- The arm of a tool hook on a pegboard. It holds tools or a stack of grinding discs: 22 mm bore, up to 80 mm of them, 1 kg in all.
- Datum: the board's front face.
- It is welded into a steel plate whose flat lies 4 to 5.5 mm in front of the board. The plate will be pierced to suit. Nothing may touch the board behind it.
- Discs must not slide off when the cart is pushed over a sill.
- Workshop air, constant rubbing by tools.
- Four to a cart, 8,000 a year.

Round wire suits a disc's bore and needs no edges dressed, so a CNC bender makes this from 5 mm S235, which welds well to the plate.

Ten newtons at the end of the straight part act about 93 mm from the plate: 930 N mm, or 76 MPa. Wire of 4 mm would see 148 and leave much less for a knock; 3 mm would see about 350 and bend.

The tail goes 2 mm through the plate, enough to weld round, and still ends 2 mm short of the board. From the plate's face about 93 mm runs straight, so an 80 mm stack fits. The last 14 mm turns up at 45 degrees to hold the discs back, and still threads through a 22 mm bore. The bend has a 7.5 mm centre-line radius, one wire diameter on the inside. Both ends are chamfered by 0.5 mm. Zinc goes on after welding, so the joint is covered too.

CAD program (OpenSCAD, mm):

```openscad
// Prong.

$fn = 96;

BRIDGE_H = 4;
PRONG_D = 5;
PRONG_L = 100;
PRONG_TIP = 14;
PRONG_R = 7.5;
PRONG_TAIL = 2;
PRONG_BEND = 45;

CHAMFER = 0.5;
eps = 0.01;

// The wire's centre line in the YZ plane.
start = PRONG_TAIL - BRIDGE_H;
corner = start - PRONG_L;
setback = PRONG_R * tan(PRONG_BEND / 2);
arc_start = corner + setback;

d = PRONG_D;

// Straight wire along +z, measured from the corner, with a chamfered free end.
module leg(length) {
    rotate_extrude()
        polygon([
            [0, setback - eps],
            [d / 2, setback - eps],
            [d / 2, length - CHAMFER],
            [d / 2 - CHAMFER, length],
            [0, length]
        ]);
}

module bend() {
    translate([0, arc_start, PRONG_R])
        rotate([0, 90, 180])
            rotate_extrude(angle = PRONG_BEND)
                translate([PRONG_R, 0])
                    circle(d = d);
}

module prong() {
    union() {
        translate([0, corner, 0]) {
            rotate([-90, 0, 0])
                leg(PRONG_L);
            rotate([90 - PRONG_BEND, 0, 0])
                leg(PRONG_TIP);
        }
        bend();
    }
}

prong();
```
